At the front of a robot gripper's round body, one part ties an electric cylinder to the two side plates that carry the fingers. From the body's front face the cylinder's 22 mm nose projects 12 mm. The cylinder has two M4 threads, 16.5 mm either side of its axis, behind the body's 6 mm floor.

The side plates are 4 mm thick and 50 mm wide at their foot, and their inner faces must stand 26 mm apart, parallel to the line through those threads. The cylinder pulls with up to 1,000 N. The gripper also holds 49 N sideways, 116 mm from the body's face. A technician should be able to take off one side plate without disturbing the cylinder. We build 300 grippers a year.

A plain block does this, milled from 6061-T6 plate to 50 × 26 × 16 mm. Its width sets the 26 mm between the side plates. A 22 mm bore fits over the cylinder's nose and centres the fingers on it.

Two M4 screws pass through block and body floor into the cylinder, so the same pair clamps all three. They leave about 3 mm of metal beside the bore.

Each side face has four M3 threads 7 mm deep, 20 mm either side of centre, in rows 4 and 12 mm above the body. The full pull puts 1,000 / 8 = 125 N on each screw, and two rows keep a plate from rocking. That is why the block is 16 mm high although the nose needs only 12. Either plate comes off with its own four screws, and the cylinder stays clamped.

The part in CadQuery (millimetres):

```python
"""Palm root. z runs along the cylinder's axis toward the fingers; the body's front face, on which the block stands, is at z = 70."""

import cadquery as cq

PITCH = {2.5: 0.45, 3: 0.5, 4: 0.7, 5: 0.8, 6: 1.0, 8: 1.25}
CLEAR = {2.5: 2.9, 3: 3.4, 4: 4.5, 5: 5.5, 6: 6.6, 8: 9.0}


def tapped(body, face, places, m, depth):
    """Blind threads below the places on a face, drilled three pitches deeper."""
    return (
        body.faces(face)
        .workplane(origin=(0, 0, PALM_Z))
        .pushPoints(places)
        .cboreHole(m - PITCH[m], m, depth, depth + 3 * PITCH[m])
    )


PALM_Z, ROOT_H, ROOT_HALF = 70, 16, 13
CYLINDER_NOSE = 22
ROOT_SCREWS = [(x, 0) for x in (-16.5, 16.5)]
PALM_SCREWS = [(x, z) for x in (-20, 20) for z in (4, 12)]

root = (
    cq.Workplane("XY", origin=(0, 0, PALM_Z))
    .rect(50, 2 * ROOT_HALF)
    .extrude(ROOT_H)
    .faces(">Z")
    .workplane(origin=(0, 0, 0))
    .hole(CYLINDER_NOSE)
    .pushPoints(ROOT_SCREWS)
    .hole(CLEAR[4])
)
for side in ("<Y", ">Y"):
    root = tapped(root, side, PALM_SCREWS, 3, 7)

result = root
```
